Each of a mill's three axes needs a block that ties its ball nut to the carriage: 600 a year.

Measure x along the screw from the outer face of the nut's flange, y across, z from the screw's axis towards the carriage. The nut is 50 long. Its flange is 48 in diameter, with flats at z ±20, and 10 thick, with six 5.5 holes on a 38 circle, at 0° and ±45° to y on each side. Its body is 28 in diameter.

The carriage's face lies at z 22. Its M5 screws come through at x 20 and 40, y ±20, and reach 10 deep. The machine's floor is at z −25, and an inductive home switch with 2 mm range looks up from it at the block. Width is limited to 52.

The drive can push with 2,200 N either way. Grease and some fine dust get in.

An inductive switch with a short range sees steel best, and short M5 threads hold well in it, so I mill the block from C45 and blacken it against rust.

It is 40 mm long, as long as the nut's body behind the flange, and 50 mm wide. Its underside lies at z −19, 6 mm above the floor, which leaves room to set the switch. The bore is 28.05 mm, so the nut slides in and its flange seats square; a small chamfer clears the corner under the flange. Below the bore 5 mm remain, and about 2.5 mm between the bore and the flange's threads.

All ten M5 threads are 11.5 mm deep. The four carriage screws hold by friction: at about 6 kN preload each, 4 × 6 × 0.15 = 3.6 kN against the 2.2 kN peak.

CAD program (FreeCAD, mm):

```python
"""Nut housing."""

import math
import FreeCAD as App
import Part
from FreeCAD import Vector

UP = Vector(0, 0, 1)
LEFT = Vector(-1, 0, 0)
SIDES = (-1, 1)
PITCH = {3: 0.5, 4: 0.7, 5: 0.8, 6: 1, 8: 1.25, 10: 1.5}  # ISO metric coarse
NUT_D = 28
NUT_L = 50
FLANGE_T = 10
FLANGE_PCD = 38
HOUSING_W, HOUSING_Z, HOUSING_PLAY = 50, (-19, 22), 0.05


def across(size):
    return (-size / 2, size / 2)


FLANGE_HOLES = [Vector(FLANGE_T, s * FLANGE_PCD / 2 * math.cos(math.radians(a)), FLANGE_PCD / 2 * math.sin(math.radians(a))) for s in SIDES for a in (-45, 0, 45)]
HOUSING_HOLES = [Vector(x, y, HOUSING_Z[1]) for x in (FLANGE_T + 10, NUT_L - 10) for y in across(40)]


def block(x, y, z):
    """A box between three pairs of coordinates."""
    return Part.makeBox(x[1] - x[0], y[1] - y[0], z[1] - z[0], Vector(x[0], y[0], z[0]))


def rounds(points, way, d, depth):
    """Cylinders that go in from the points, against way."""
    return [Part.makeCylinder(d / 2, depth, p, way * -1) for p in points]


def tapped(shape, points, way, m, depth):
    """Cuts blind tapped holes. A blind tap's core goes 2.5 pitches deeper."""
    pitch = PITCH[m]
    shape = shape.cut(rounds(points, way, m, depth))
    return shape.cut(rounds(points, way, m - pitch, depth + 2.5 * pitch))


housing = block((FLANGE_T, NUT_L), across(HOUSING_W), HOUSING_Z)
bore = (NUT_D + HOUSING_PLAY) / 2
housing = housing.cut(Part.makeCone(bore + 0.5, bore, 0.5, Vector(FLANGE_T, 0, 0), Vector(1, 0, 0)))
housing = housing.cut(Part.makeCylinder(bore, NUT_L - FLANGE_T - 0.5, Vector(FLANGE_T + 0.5, 0, 0), Vector(1, 0, 0)))
housing = tapped(housing, FLANGE_HOLES, LEFT, 5, 11.5)
housing = tapped(housing, HOUSING_HOLES, UP, 5, 11.5)

result = housing.removeSplitter()
Part.show(result)
```
